Under the cab of a small wheeled drill rig, the two rear cab posts must be tied to each other and to the chassis, so that a sideways push of 36 kN at the cab's roof, half of it reaching this pair, does not fold them over. Measured from the centreline and the top of the chassis rails: the rails' inner faces stand at ±400 mm; 10 mm sill plates lie on the rails and reach in to ±330; the posts, 60 mm square, stand on the sills, centred at ±370; a round converter housing passes between with its underside 180 mm below the datum; and two 20 mm plates over the rear axle, with inner faces at ±95, end 300 mm below it. It lives in mud and flying stone, and 40 are needed a year.

The push has to get from the posts into both rails, past sills that are only 10 mm thick. One flat U of 12 mm S355, laser-cut, does this without a bend.

Its bridge is 95 mm deep. It stands on the two axle plates and stays 25 mm below the converter housing. The arms fill the space out to the rails, where each has a 300 mm long edge to weld. A horn on each arm rises 100 mm above the sill and meets the post's inner face, so the post is held above its foot as well as at it.

The sill's inner edge lies in a notch with 0.4 mm of play over its top, which lets the sill slide in from the side after the yoke is placed. The inner corners between bridge and arms are rounded to 90 mm, because the load turns there.

CAD program (build123d, mm):

```python
"""Cab yoke. Ties both rear posts and both rails together under the converter; the sills lie in its notches.
Drawn flat: x runs across from the centreline, y is the height above the ground, and the rails' top lies at y = 1180"""

import math
from build123d import *

PLATE = 12
MEDIUM = 10
HANGER_TOP = 880
RAIL_X = 400
RAIL_TOP = 1180
SILL_Z = RAIL_TOP + MEDIUM
MOUNT_X = 370
POST = 60
SILL_X = 330
YOKE_X = 300
YOKE_Z = (975, 1290)
TAB_PLAY = 0.4


def rounded_path(corners, closed):
    """Lines and arcs through (x, y) corners; a third number rounds that corner."""
    points, runs = [Vector(c[0], c[1]) for c in corners], []
    for k, (corner, p) in enumerate(zip(corners, points)):
        if len(corner) < 3 or not corner[2]:
            runs.append((p, None, p))
            continue
        a, b = (points[k - 1] - p).normalized(), (points[(k + 1) % len(points)] - p).normalized()
        half = math.acos(a.dot(b)) / 2
        leg = corner[2] / math.tan(half)
        runs.append((p + a * leg, p + (a + b).normalized() * (corner[2] / math.sin(half) - corner[2]), p + b * leg))
    edges = []
    for k, (start, middle, end) in enumerate(runs):
        if middle is not None:
            edges.append(Edge.make_three_point_arc(start, middle, end))
        if closed or k + 1 < len(runs):
            edges.append(Edge.make_line(end, runs[(k + 1) % len(runs)][0]))
    return edges


def facing_up(edges):
    face = Face(Wire(edges))
    return face if face.normal_at().Z > 0 else -face


def outline(*corners):
    """A face through (x, y) corners; a third number rounds that corner."""
    return facing_up(rounded_path(corners, True))


def symmetric(*corners):
    """The same from its +x half."""
    return outline(*corners, *[(-c[0], *c[1:]) for c in corners[::-1] if c[0]])


post, (bridge, top) = MOUNT_X - POST / 2, YOKE_Z
with BuildPart() as plate:
    with BuildSketch():
        add(symmetric((RAIL_X, HANGER_TOP), (RAIL_X, RAIL_TOP), (SILL_X, RAIL_TOP), (SILL_X, SILL_Z + TAB_PLAY), (post, SILL_Z + TAB_PLAY), (post, top), (SILL_X - 5, top),
                      (YOKE_X, SILL_Z + 20), (YOKE_X - 40, bridge, 90)))
    extrude(amount=PLATE)

result = plate.part
```
